Seven thin panels and a cap freeze gas at the heart of a cryopump. This part lies under the cap, carries the bolts on which the panels are stacked, and clamps the cap to the cold station above.

- Cap: 0.46 mm copper, flat out to 82.1 mm across, then curving up and away.
- Panel bolts: three M4, on a 70 mm circle, the first at 0 degrees, heads below.
- Station: 50 mm across, over 0.13 mm indium foil; four M3 threads, 8 mm deep, on a 41 mm circle, at 45 degrees. Screws are 12 mm long with 0.5 mm washers.
- Heat: up to 13 W passes from the bolt circle to the station during cooldown.
- Cooldown to 20 K is limited to 100 minutes for the pump. Copper gives up 79 kJ/kg on the way, so weight counts.
- High vacuum, 10 K to 70 °C; 600 a year.

The cap alone is too thin to hold the stack or to carry its heat inwards, so a flat copper disc backs it. OFHC copper conducts well in the cold.

Thickness is a trade between heat flow and cooldown. At 3.04 mm, 13 W flowing from a full ring at 35 mm radius to the station's edge at 25 mm would cost 13 x ln(35 / 25) / (2 x 3.14 x 400 W/m K x 3.04 mm) = 0.6 K. But the heat comes in only at the three copper spacers round the bolts, each of 4 mm radius, and crowding there adds about 13 x ln(35 / (3 x 4)) / (3 x 2 x 3.14 x 400 W/m K x 3.04 mm) = 0.6 K, which makes about 1.2 K in all. Through the 0.46 mm cap alone it would be about 7.8 K. Each further millimetre would add 47 g, and 47 g x 79 kJ/kg / 13 W is nearly 5 minutes of cooldown.

The disc is 82 mm across, just inside the flat part of the cap; a larger one would touch no more of the cap, which curves up and away from it, and would only add weight. That leaves 3.75 mm of metal outside the 4.5 mm bolt holes. The four inner holes are 3.4 mm, and their screws enter the station by 7.9 mm.

It is laser cut from sheet, tumbled and nickel plated.

The part in OpenSCAD (millimetres):

```openscad
// Array plate. Carries the panel bolts, and clamps the cold cap to the second station.

$fn = 96;

M3_CLEAR = 3.4;
M4_CLEAR = 4.5;
STATION_2_PCD = 41;
CLAMP_T = 3.04;
ARRAY_PLATE_D = 82;
PANEL_PCD = 70;
eps = 0.01;

// Through holes on a bolt circle.
module holes(pcd, count, d, start = 0) {
    for (k = [0 : count - 1])
        rotate([0, 0, start + 360 * k / count])
            translate([pcd / 2, 0, -eps])
                cylinder(d = d, h = CLAMP_T + 2 * eps);
}

difference() {
    cylinder(d = ARRAY_PLATE_D, h = CLAMP_T, $fn = 180);
    holes(PANEL_PCD, 3, M4_CLEAR);
    holes(STATION_2_PCD, 4, M3_CLEAR, start = 45);
}
```
